A disk drive's swinging coil works between two magnets. This part carries the lower one and returns its flux. The magnet is an arc from radius 12.2 to 21.5 mm, 156° to 255° about the pivot, with two poles side by side and a field of 0.5 T in the gap.

From the pivot, with x across and y toward the disks, the part rests on pads at (−17.2, 13.7), (−0.1, −16.0) and (−15.3, −21.0) mm. The first two have 3.4 mm spigots 1.1 mm high; equal spigots of the upper posts enter from above. Two 2 mm pins stand upright in it at (−17.1, −21.1) and (−10.2, −28.3).

It must clear the arm block, which sweeps to radius 11.6 mm from 125° to 195° and to 9 mm from there to 300°; the disks, of radius 47.5 mm about (23.3, 47.5); a wall at x = −24.9; and a boss on that wall, which reaches in to x = −20.2 from y = −23 to −17 and stands 0.8 mm higher than the pads. Yearly need: 2,000,000.

Flux wants soft iron, so the part is DC01 mild steel, stamped and nickel-plated against rust.

Each pole covers about 135 mm², which at 0.5 T is 68 µWb. Between the poles the plate is about 14 mm wide. At 2.5 mm thick it carries 68 / 35 = 1.9 T, near saturation, so the gap field has to be measured. The thickness also takes the spigots from both faces, 1.1 + 1.1 mm, without their meeting.

The edge beside the arm block lies at x = −12.1, 0.5 mm outside the sweep. The corner toward the disks has a 5.3 mm radius, which clears them by 0.7 mm; a square corner would run into them.

Two 3.5 mm holes drop over the spigots. The pin holes are 1.98 mm, for a press fit. One has only 1.7 mm of metal to the edge, less than the plate's thickness, so they are drilled after stamping.

The model, in FreeCAD:

```python
"""Yoke."""

from math import acos, asin, cos, degrees, radians, sin
import FreeCAD as App
import Part
from FreeCAD import Vector


def polar(r, angle, about=(0, 0)):
    return about[0] + r * cos(radians(angle)), about[1] + r * sin(radians(angle))


def turned(point, angle, about=(0, 0)):
    """A point of a frame that stands at `about`, turned by `angle`."""
    return polar(point[1], angle + 90, polar(point[0], angle, about))


PARK = 4
SWING = 38
COIL_TURN = 179
COIL_HALF = 30
COIL_OUT = 23.0
COIL_CORNER = 4.4
FRAME_W = 1.6
YOKE_T = 2.5
YOKE_HOLE = 3.5
YOKE = [(-12.1, 18.1, 5.3), (-24.3, 18.1, 5), (-24.3, -8, 4), (-19.8, -16.5, 4), (-19.8, -26, 3), (-13.5, -32, 3), (-6, -32, 4),
        (5.5, -20, 4), (5.5, -11.5, 3), (-3, -9.5, 6), (-12.1, -3.5, 6)]
STOP_D = 7.0
STOP_RS = (22.0, 16.0)
CORNER_R, STOP_REACH = COIL_OUT - COIL_CORNER, FRAME_W + STOP_D / 2
STOP_ANGLES = (degrees(asin(COIL_CORNER / CORNER_R)) - COIL_HALF
               - degrees(acos((CORNER_R ** 2 + STOP_RS[0] ** 2 - (COIL_CORNER + STOP_REACH) ** 2) / (2 * CORNER_R * STOP_RS[0]))),
               SWING + COIL_HALF + degrees(asin(STOP_REACH / STOP_RS[1])))
STOPS = [polar(r, PARK + COIL_TURN + a) for r, a in zip(STOP_RS, STOP_ANGLES)]
LATCH_TURN = 255
LATCH_EYE = (5.2, 8.6)
PIN_HOLE = 1.98
LATCH_AT = turned((24.8, -11.1), LATCH_TURN)
LATCH_PINS = [LATCH_AT, turned(LATCH_EYE, LATCH_TURN, LATCH_AT)]


def plate(points, thickness):
    """A polygonal plate with round corners; the third number is each corner's own radius."""
    outline = [Vector(x, y, 0) for x, y, r in points]
    body = Part.Face(Part.makePolygon(outline + outline[:1])).extrude(Vector(0, 0, thickness))
    for x, y, r in points:
        middle = Vector(x, y, thickness / 2)
        corner = min(body.Edges, key=lambda e: e.CenterOfMass.distanceToPoint(middle))
        body = body.makeFillet(r, [corner])
    return body


holes = [Part.makeCylinder(d / 2, YOKE_T + 2, Vector(x, y, -1))
         for d, points in ((YOKE_HOLE, STOPS), (PIN_HOLE, LATCH_PINS))
         for x, y in points]

result = plate(YOKE, YOKE_T).cut(holes)
Part.show(result)
```
